Each overview camera on a mobile robot sits on a tubular mast and must tilt up and down. This piece goes between mast and camera; 200 are needed a year.

With the top of the mast as zero height:
- The mast is 15.875 mm in diameter, with a 3.4 mm cross hole 12 mm below its top, square to the direction of view.
- The camera's case has a lug, 10 mm thick and 11 mm wide, with a 4.5 mm hole for an M4 screw. One face of it lies in the mast's centre plane, and its pivot is 18 mm up.
- The tilt is set by hand and must stay while the robot drives. Camera and case weigh under 100 g.
- The piece must not turn on the mast or come off when the camera is knocked with 20 N.
- Nothing may catch sleeves or towels.

A socket below and a half-width lug above join mast and camera in one piece. The two directions of hole and the off-centre lug would take several set-ups to mill; printed in PA12 powder they cost nothing extra, and the load is small.

The socket is 25 mm deep and 16.2 mm wide, 0.3 over the tube, with a flared mouth. Outside it is 22 mm, so the wall is 2.9 mm. An M3 screw passes through socket and mast 12 mm below the mast's top and stops both turning and lifting. Its head bears on a round flat sunk into one side and its nut on the floor of a pocket in the other; both leave about 2 mm of wall.

The lug is 10 mm thick and ends in the centre plane, so the camera's equally thick lug completes the width. An M4 screw clamps the two faces together, and their friction holds the tilt. The lug narrows to a 6 mm radius round the pivot and stays within the 22 mm of the body, so none of its corners stands out.

The M3 nut has a boss of its own, because on the bare body it would catch. From their seat, 10.2 mm from the axis, a locking nut 4 mm high and the end of the 25 mm screw reach 14.2 and 14.8 mm, up to 3.8 mm beyond the body. So that side has a rounded boss 11 mm wide, out to 15.5 mm from the axis and sloping into the body above and below at 45 degrees. The nut lies in its hexagonal pocket, 5.7 mm across flats, which also keeps it from turning, and the screw ends 0.7 mm below the rim. The screw has a button head, 1.65 mm high: on the other side only its smooth dome stands out, by less than 1 mm.

CAD program (build123d, mm):

```python
"""Camera stalk."""

import math
from functools import cache
from build123d import *

CLEAR = {3: 3.4, 4: 4.5, 5: 5.5, 6: 6.6, 8: 9}
COUNTERBORE = {3: 6.5, 4: 8, 5: 9.5, 6: 11, 8: 14.5}
MAST_D = 15.875
STALK_D = 22
STALK_FLATS = 20.4
STALK_SOCKET = 25
STALK_PIVOT = 18
STALK_SCREW_Z = -12
BOSS_ROOT = 9  # from the axis: the nut's boss begins inside the socket's wall
BOSS_END = 15.5  # the screw's end reaches 14.8
BOSS_HALF = 5.5
NUT_POCKET = 5.7  # across flats; the M3 nut has 5.5
LUG_R = 6
LUG_T = 10
X = Vector(1, 0, 0)


def frame(origin, z, x=None):
    return Location(Plane(origin=origin, z_dir=z) if x is None else Plane(origin=origin, z_dir=z, x_dir=x))


def at_x(x):
    return Plane.YZ.offset(x)


def at_y(y):
    """Sketch plane with axes x and z; it extrudes toward -y."""
    return Plane.XZ.offset(-y)


def on_x(x, way, points):
    """Seats of holes or screws in the plane x, looking along way."""
    return [frame((x, y, z), X * way) for y, z in points]


def polar(r, angle):
    return r * math.cos(math.radians(angle)), r * math.sin(math.radians(angle))


def outline(points, mode=Mode.ADD):
    """A polygon of a sketch, whichever way round its corners are listed."""
    area = sum(a[0] * b[1] - b[0] * a[1] for a, b in zip(points, [*points[1:], points[0]]))
    Polygon(*(points if area > 0 else points[::-1]), align=None, mode=mode)


def tangent(centre, r, point, side):
    """Where a line from the point touches the circle."""
    du, dv = point[0] - centre[0], point[1] - centre[1]
    u, v = polar(r, math.degrees(math.atan2(dv, du) + side * math.acos(r / math.hypot(du, dv))))
    return centre[0] + u, centre[1] + v


def turned(profile, seats=(Location(),), mode=Mode.ADD):
    """A body of revolution about z through (diameter, z) corners, at each seat."""
    body = Solid.revolve(Face(Wire.make_polygon([(d / 2, 0, z) for d, z in profile])), 360, Axis.Z)
    with Locations(*seats):
        add(body, mode=mode)


def rod(d, z0, z1, seats=(Location(),), bore=0, edge=0, mode=Mode.ADD):
    rim = [(d - 2 * edge, z0), (d, z0 + edge), (d, z1 - edge), (d - 2 * edge, z1)] if edge else [(d, z0), (d, z1)]
    turned([(bore, z0), *rim, (bore, z1)], seats, mode=mode)


def sink(seats, *steps):
    """A hole through (diameter, depth) corners, sunk from each seat."""
    turned([(0, -steps[0][1]), *((d, -depth) for d, depth in steps), (0, -steps[-1][1])], seats, Mode.SUBTRACT)


def counterbored(seats, m, depth, above):
    """The seats are those of the screws' heads; above is how far the counterbore is cut outward from them."""
    sink(seats, (COUNTERBORE[m], -above), (COUNTERBORE[m], 0), (CLEAR[m], 0), (CLEAR[m], depth))


def only(builder):
    return builder.part.solid()


def holes(points, d):
    with Locations(*points):
        Circle(d / 2, mode=Mode.SUBTRACT)


@cache
def make_camera_stalk():
    """z = 0 is the top of the mast."""
    with BuildPart() as p:
        turned([(0, 0), (MAST_D + 0.3, 0), (MAST_D + 0.3, 0.6 - STALK_SOCKET), (MAST_D + 1.5, -STALK_SOCKET), (STALK_D, -STALK_SOCKET), (STALK_D, 6), (STALK_D - 4, 9), (0, 9)])
        with BuildSketch(at_x(-LUG_T)):
            outline([(-STALK_D / 2, 4), (STALK_D / 2, 4), *(tangent((0, STALK_PIVOT), LUG_R, (way * STALK_D / 2, 4), way) for way in (1, -1))])
            with Locations((0, STALK_PIVOT)):
                Circle(LUG_R)
            holes([(0, STALK_PIVOT)], CLEAR[4])
        extrude(amount=LUG_T)
        rod(STALK_D, -STALK_SOCKET, STALK_PIVOT + 2 * LUG_R, mode=Mode.INTERSECT)
        with BuildPart(mode=Mode.PRIVATE) as boss:  # round the nut, so that it catches nothing
            slope = BOSS_END - BOSS_ROOT
            low, high = STALK_SCREW_Z - BOSS_HALF, STALK_SCREW_Z + BOSS_HALF
            with BuildSketch(at_y(BOSS_HALF)):
                outline([(BOSS_ROOT, low - slope), (BOSS_END, low), (BOSS_END, high), (BOSS_ROOT, high + slope)])
            extrude(amount=2 * BOSS_HALF)
            fillet(boss.edges().sort_by(Axis.X)[4:], 2)  # all but the four at its root
        add(boss.part)
        counterbored(on_x(-STALK_FLATS / 2, -1, [(0, STALK_SCREW_Z)]), 3, STALK_FLATS + 1, 1)
        with BuildSketch(Plane(frame((STALK_FLATS / 2, 0, STALK_SCREW_Z), X))):
            RegularPolygon(NUT_POCKET / 2, 6, major_radius=False)
        extrude(amount=BOSS_END, mode=Mode.SUBTRACT)
    return only(p)


result = make_camera_stalk()
```
